The rocker that tilts a loader's bucket consists of two 60 mm plates, whose inner faces are 152 mm apart. It turns on a 120 mm pin. Between the plates sits the boom's eye, which measures 130 mm over its bush flanges and must have 1 mm free on each side. Design the piece that holds the pin in one plate. When the bucket breaks ore loose the pivot carries 1,710 kN, half of it in each plate, with shocks and grit. The pin must run true through both plates after welding. A year's machines take 300 of them.

In the plate's own hole, half the load would press with 855 kN / (120 × 60) = 119 MPa. The pin sits in a ring 80 mm long instead, which lowers this to 89 MPa.

The ring is turned from S355 tube. A 188 mm spigot goes through the plate, and a 200 mm shoulder, 10 mm thick, stands on the outer face and sets the depth. Inside, the spigot stands 10 mm proud. This brings the fork to 132 mm, 1 mm free on each side of the eye, and leaves a corner for a second ring weld. Welds of 628 mm round the shoulder and 590 mm round the spigot, with a 7 mm throat, would work at about 100 MPa.

The plate's hole is cut 1.5 mm wider all round. Bore and faces keep stock until the ring is welded in; then both rings are bored in line and faced.

The model, in CadQuery:

```python
"""Rocker boss."""

import cadquery as cq

FORK_L = 80
SHOULDER = 6
ROCKER_PIN_D = 120
ROCKER_BOSS_D = 200
ROCKER_T = 60


def boss_section(outside, bore, z0, z1, seat):
    """The half section of a boss: its spigot goes into a plate, and its shoulder, from seat upward, stands on it."""
    a, b, c = bore / 2, outside / 2 - SHOULDER, outside / 2
    return (
        cq.Workplane("XZ")
        .polyline([(a + 1, z0), (b - 1, z0), (b, z0 + 1), (b, seat), (c, seat), (c, z1 - 1), (c - 1, z1), (a + 1, z1), (a, z1 - 1), (a, z0 + 1)])
        .close()
    )


result = boss_section(ROCKER_BOSS_D, ROCKER_PIN_D, -FORK_L / 2, FORK_L / 2, ROCKER_T / 2).revolve(360, (0, 0, 0), (0, 1, 0))
```
